A rectifier's terminal clamps an M4 ring lug up to 2 mm thick and carries 30 A RMS. All depths are from its top face. An M4 x 10 screw with 2 mm of washers under its head is tightened to 1.5 Nm, with or without a lug, and needs 5 mm of thread. A lid with an 8.6 mm bore surrounds it from 1.9 to 6.4 mm. Hard resin, poured round it, fills from 7.2 to 12.3 mm and must hold it against torque and pull without entering the thread; below lies soft gel. At 12.77 mm it is soldered to a copper strip 0.9 mm thick, with a 3.2 mm hole and an edge only 3 mm from the axis. Make 120,000 a year.

At this quantity the post should be turned in one chucking from standard bar. Drawn 5/16 inch brass, 7.94 mm, passes the lid's bore as it is. Silver over nickel keeps the contact face sound and solderable.

- **Thread:** full for 8.5 mm. The screw enters 8 mm without a lug, so it does not bottom, and 6 mm with the thickest.
- **Hole:** drilled 11.7 mm deep and blind, so resin cannot rise into it.
- **Grip:** a knurl, rolled on the lathe, takes the torque: 1,500 / 3.97 = 378 N at the surface. A groove 1.1 mm wide and 7 mm in diameter, 9 mm down, lies within the resin and takes pull.
- **Foot:** a 5.6 mm neck lands wholly on the strip, inside its 3 mm edge. A 3 mm spigot centres it. Round the drill the neck still has 16 mm² of brass.

CAD program (FreeCAD, mm):

```python
"""Terminal post."""

from math import radians, tan

import FreeCAD as App
import Part
from FreeCAD import Vector

FLOOR = 3.5
SEAT_DEPTH = 0.6
SEAT_Z = FLOOR - SEAT_DEPTH
COPPER_T, BOND_T = 1.5, 0.1
PLATE_T = 0.63
SPREADER_Z = SEAT_Z + BOND_T
PLATE_Z = SPREADER_Z + COPPER_T
PAD_Z = PLATE_Z + PLATE_T
PAD_TOP = PAD_Z + COPPER_T
LINK_H = 4.6
LINK_TOP = PAD_TOP + LINK_H
POST_TOP = 24
POST_CHAMFER = 0.2
POST_D = 5 / 16 * 25.4  # the bar as drawn
THREAD, THREAD_PITCH, TAP_DRILL = 4, 0.7, 3.3  # M4, ISO 261, for DIN 46234 ring lugs
THREAD_DEPTH, DRILL_DEPTH, DRILL_ANGLE = 8.5, 11.7, 118
GROOVE_AT, GROOVE_W, GROOVE_D = 9, 1.1, 7
NECK_D, NECK_L, SPIGOT_D, SPIGOT_L = 5.6, 1, 3, 1.1
TAP_DEPTH = THREAD_DEPTH + 3 * THREAD_PITCH  # the full thread and the tap's lead
POST_L = POST_TOP - LINK_TOP
DRILL_POINT = TAP_DRILL / 2 / tan(radians(DRILL_ANGLE / 2))
TOP = Vector(0, 0, 0)
DOWN = Vector(0, 0, -1)


def post_outside():
    # A knurl on both sides of the groove passes the screw's torque to the epoxy
    # The lathe rolls that knurl; it is drawn plain
    post = Part.makeCylinder(POST_D / 2, POST_L - NECK_L, TOP, DOWN)
    top_edges = [e for e in post.Edges if e.CenterOfMass.z > -0.001]
    post = post.makeChamfer(POST_CHAMFER, top_edges)
    groove_top = Vector(0, 0, -GROOVE_AT)
    groove = Part.makeCylinder(POST_D / 2 + 1, GROOVE_W, groove_top, DOWN)
    groove = groove.cut(Part.makeCylinder(GROOVE_D / 2, GROOVE_W, groove_top, DOWN))
    post = post.cut(groove)
    neck = Part.makeCylinder(NECK_D / 2, POST_L, TOP, DOWN)
    spigot = Part.makeCylinder(SPIGOT_D / 2, POST_L + SPIGOT_L, TOP, DOWN)
    return post.fuse(neck).fuse(spigot).removeSplitter()


post = post_outside()
post = post.cut(Part.makeCylinder(THREAD / 2, TAP_DEPTH, TOP, DOWN))
post = post.cut(
    Part.makeCone(THREAD / 2 + POST_CHAMFER, THREAD / 2, POST_CHAMFER, TOP, DOWN)
)
post = post.cut(Part.makeCylinder(TAP_DRILL / 2, DRILL_DEPTH, TOP, DOWN))
post = post.cut(
    Part.makeCone(TAP_DRILL / 2, 0, DRILL_POINT, Vector(0, 0, -DRILL_DEPTH), DOWN)
)

result = post.removeSplitter()
Part.show(result)
```
